- Hangs a ball nut under a carriage and passes its thrust on: 500 N in service, 5.1 kN when a stalled motor drives it into the end stop.
- Datum: the face under the nut's flange, on the screw axis.
- Nut: body 28 across and 40 long; flange 40 over its flats, with 5.5 holes on a 38 circle at 45 degrees to the flats. Its height may be off by 0.2 either way.
- Screw: 16 across, passing right through.
- Carriage seat: 21 above the axis, in a channel 41 wide; 5.5 holes at x = 22 and 62, y = ±15; a cross slot for a 4 mm pin at x = 52.
- Body floor: 21 below the axis.
- End stop: must be met at x = 84, on faces 1 to 8 below the axis and from 9.5 sideways. Its polyurethane buffer, 10 across and centred 14.5 below the axis, stands 2 proud of these faces and must be met first.
- 1,000 a year.

The stop and the seat fix the envelope: 84 long, up to 21 above the axis. Going 20 below it leaves 1 over the floor, and a width of 40 leaves 0.5 each side in the channel. That is a plain block, so I saw it from 6061-T6 bar and mill it.

The nut's bore is 28.4, not a close fit. Its 0.4 of play covers the 0.2 height error either way, so the nut settles on the screw before its four M5 screws are tightened. Flange face and bore are cut in one set-up to keep them square.

The bore is 41 deep. Behind it an 18 hole passes the screw and leaves a solid tail to strike the stop.

The thrust pin stands over this tail. Its drilled seat ends 12.8 above the axis and would break into the nut's bore, which reaches 14.2.

CAD program (CadQuery, mm):

```python
"""Nut housing. On the screw's axis x, from the flange face; its tail meets the far stop."""

from math import cos, radians, sin, tan
import cadquery as cq


def grid(xs, ys):
    return [(x, y) for x in xs for y in ys]


def both(size):
    """Two places, size apart, about the middle."""
    return (-size / 2, size / 2)


PITCH = {3: 0.5, 4: 0.7, 5: 0.8, 6: 1.0}
DRILL_POINT = 140
RUN_OUT = 2  # pitches of drilled hole under a blind thread
REAM_STOCK, REAM_RUN_OUT = 0.2, 0.5
LEAD_IN, EDGE_BREAK = 0.5, 0.4
AXIS_H = 33
DOWEL_D = 4
DOWEL_SEAT = 7
DOWEL_PRESS = 3.98
NUT_SEAT_H = 54
NUT_D = 28
NUT_L = 50
FLANGE_FLATS = 40
FLANGE_T = 10
FLANGE_PCD = 38
FLANGE_SCREWS = [(FLANGE_PCD / 2 * cos(radians(a)), FLANGE_PCD / 2 * sin(radians(a))) for a in (45, 135, 225, 315)]
HOUSING_W, HOUSING_L, HOUSING_UNDER, HOUSING_TOP = 40, 84, FLANGE_FLATS / 2, NUT_SEAT_H - AXIS_H
NUT_PLAY = 0.4  # round the nut's body: it finds the screw's height before its flange is tightened
HOUSING_BORE = NUT_D + NUT_PLAY
HOUSING_BORE_L, HOUSING_HOLE = NUT_L - FLANGE_T + 1, 18
HOUSING_SCREWS = grid((22, 62), both(30))
HOUSING_DOWEL_X = 52  # in a cross slot of the saddle: it takes thrust, and lets the housing find the screw sideways
FLANGE_THREAD, HOUSING_THREAD = 11.5, 10.6


def tap_drill(size):
    return round(size - PITCH[size], 1)


def drill_depth(size, thread):
    return thread + RUN_OUT * PITCH[size]


def point_length(d):
    return d / 2 / tan(radians(DRILL_POINT / 2))


def blind_hole(d, depth, drill, drilled, edge=0):
    """A hole down from the origin, over a deeper drilled one with a pointed end."""
    mouth = [(d / 2 + edge, 0), (d / 2, -edge)] if edge else [(d / 2, 0)]
    return (
        cq.Workplane("XZ")
        .polyline(
            [(0, 0)]
            + mouth
            + [
                (d / 2, -depth),
                (drill / 2, -depth),
                (drill / 2, -drilled),
                (0, -drilled - point_length(drill)),
            ]
        )
        .close()
        .revolve(360, (0, 0), (0, 1))
        .val()
    )


def tapped_hole(size, thread):
    return blind_hole(size, thread, tap_drill(size), drill_depth(size, thread))


def dowel_hole(d, depth):
    return blind_hole(d, depth, DOWEL_D - REAM_STOCK, depth + REAM_RUN_OUT, EDGE_BREAK)


def holes(workplane, points, tool):
    return workplane.pushPoints(points).eachpoint(lambda loc: tool.moved(loc), True)


bore = (
    cq.Workplane("XY")
    .polyline(
        [
            (0, 0),
            (0, HOUSING_BORE / 2 + LEAD_IN),
            (LEAD_IN, HOUSING_BORE / 2),
            (HOUSING_BORE_L, HOUSING_BORE / 2),
            (HOUSING_BORE_L, HOUSING_HOLE / 2),
            (HOUSING_L - LEAD_IN, HOUSING_HOLE / 2),
            (HOUSING_L, HOUSING_HOLE / 2 + LEAD_IN),
            (HOUSING_L, 0),
        ]
    )
    .close()
    .revolve(360, (0, 0), (1, 0))
)

flange_face = cq.Workplane(cq.Plane((0, 0, 0), (0, -1, 0), (-1, 0, 0)))
top = cq.Workplane("XY", origin=(0, 0, HOUSING_TOP))

housing = (
    cq.Workplane("XY", origin=(0, 0, -HOUSING_UNDER))
    .box(HOUSING_L, HOUSING_W, HOUSING_TOP + HOUSING_UNDER, centered=(False, True, False))
    .cut(bore)
    .cut(holes(flange_face, FLANGE_SCREWS, tapped_hole(5, FLANGE_THREAD)))
    .cut(holes(top, HOUSING_SCREWS, tapped_hole(5, HOUSING_THREAD)))
    .cut(holes(top, [(HOUSING_DOWEL_X, 0)], dowel_hole(DOWEL_PRESS, DOWEL_SEAT)))
)

result = housing
```
